- Protects five motor leads where they cross a cast aluminium plate, and fills the window round them.
- Plate: 4 mm thick. Window: 14 × 6.4 mm at the rear face, corners 1.5 mm, narrowing towards the front by 4° a side.
- Leads, from the window's centre: three of 1.6 mm at x = -3.5, 0 and 3.5; two of 1.0 mm at x = 5.6, y = ±0.8.
- Sequence: the leads, with their two plugs on, are drawn through first; the grommet follows from the rear, by hand, and must hold itself.
- Room: a recess 17 × 8.2 mm in front of the plate; a circuit board 5.7 mm behind it.
- Warm, dry interior of a motor drive. 10,000 a year.

The part goes in after the plugged leads, so it is slit to its five holes and made of silicone, soft enough to open by hand and to snap through the window.

It has three zones. The waist follows the window's 4 degree taper but is 0.3 mm larger on each side, so the plate squeezes the slits shut round the leads. Behind the plate a flange of 15.2 × 7.6 mm, 0.8 mm thick, stops the grommet from going through. In front a barb of the same outline catches the narrower end of the window, about 0.9 mm a side.

The barb tapers at 40 degrees to a nose of 13.9 × 6.3 mm, just small enough to enter the window's wide rear end. It fits the 17 × 8.2 mm recess. Being soft, the barb also strips from a mould that parts under the flange, without slides.

CAD program (FreeCAD, mm):

```python
"""Lead grommet, drawn shut: the slits to its five holes are not modelled.

z = 0 is the plate's front face, and z points to the rear.
"""

import math

import FreeCAD as App
import Part
from FreeCAD import Vector

PLATE_T = 4
LEAD_PITCH = 3.5
BRAKE_LEAD_AT = (5.6, 0.8)
PHASE_LEAD_D = 1.6
BRAKE_LEAD_D = 1
LEAD_SQUEEZE = 0.6
LEAD_WINDOW = (14, 6.4)
GROMMET_LIP, GROMMET_T = 0.6, 0.8


def centred(size, corner, z):
    """Wire of a rectangle with rounded corners, centred on the z axis."""
    x, y = size[0] / 2, size[1] / 2
    middles = [(x - corner, y - corner), (corner - x, y - corner), (corner - x, corner - y), (x - corner, corner - y)]
    arcs = []
    for i, (cx, cy) in enumerate(middles):
        angles = [math.radians(90 * i + turn) for turn in (0, 45, 90)]
        arcs.append([Vector(cx + corner * math.cos(a), cy + corner * math.sin(a), z) for a in angles])
    edges = []
    for i, arc in enumerate(arcs):
        edges.append(Part.Arc(*arc).toShape())
        edges.append(Part.LineSegment(arc[2], arcs[(i + 1) % 4][0]).toShape())
    return Part.Wire(edges)


def drafted(size, corner, start, end, angle):
    """The outline carried from z = start to z = end, narrowing by the draft angle."""
    inset = abs(end - start) * math.tan(math.radians(angle))
    far = centred([length - 2 * inset for length in size], corner - inset, end)
    return Part.makeLoft([centred(size, corner, start), far], True, True)


WINDOW_CORNER = 1.5
WINDOW_DRAFT = 4


def lead_ways():
    """Three phase leads in a row, and the brake's pair beside them."""
    x, y = BRAKE_LEAD_AT
    spots = [(i * LEAD_PITCH, 0, PHASE_LEAD_D) for i in (-1, 0, 1)]
    spots += [(x, y, BRAKE_LEAD_D), (x, -y, BRAKE_LEAD_D)]
    return [Part.makeCylinder(d / 2, 4 * PLATE_T, Vector(px, py, -2 * PLATE_T)) for px, py, d in spots]


waist, lip = [
    ([size + 2 * off for size in LEAD_WINDOW], WINDOW_CORNER + off)
    for off in (LEAD_SQUEEZE / 2, GROMMET_LIP)
]

grommet = drafted(*waist, PLATE_T, 0, WINDOW_DRAFT)
rear_lip = Part.Face(centred(*lip, PLATE_T)).extrude(Vector(0, 0, GROMMET_T))
front_lip = drafted(*lip, 0, -GROMMET_T, 40)
grommet = grommet.multiFuse([rear_lip, front_lip]).removeSplitter()
for way in lead_ways():
    grommet = grommet.cut(way)

result = grommet
Part.show(result)
```
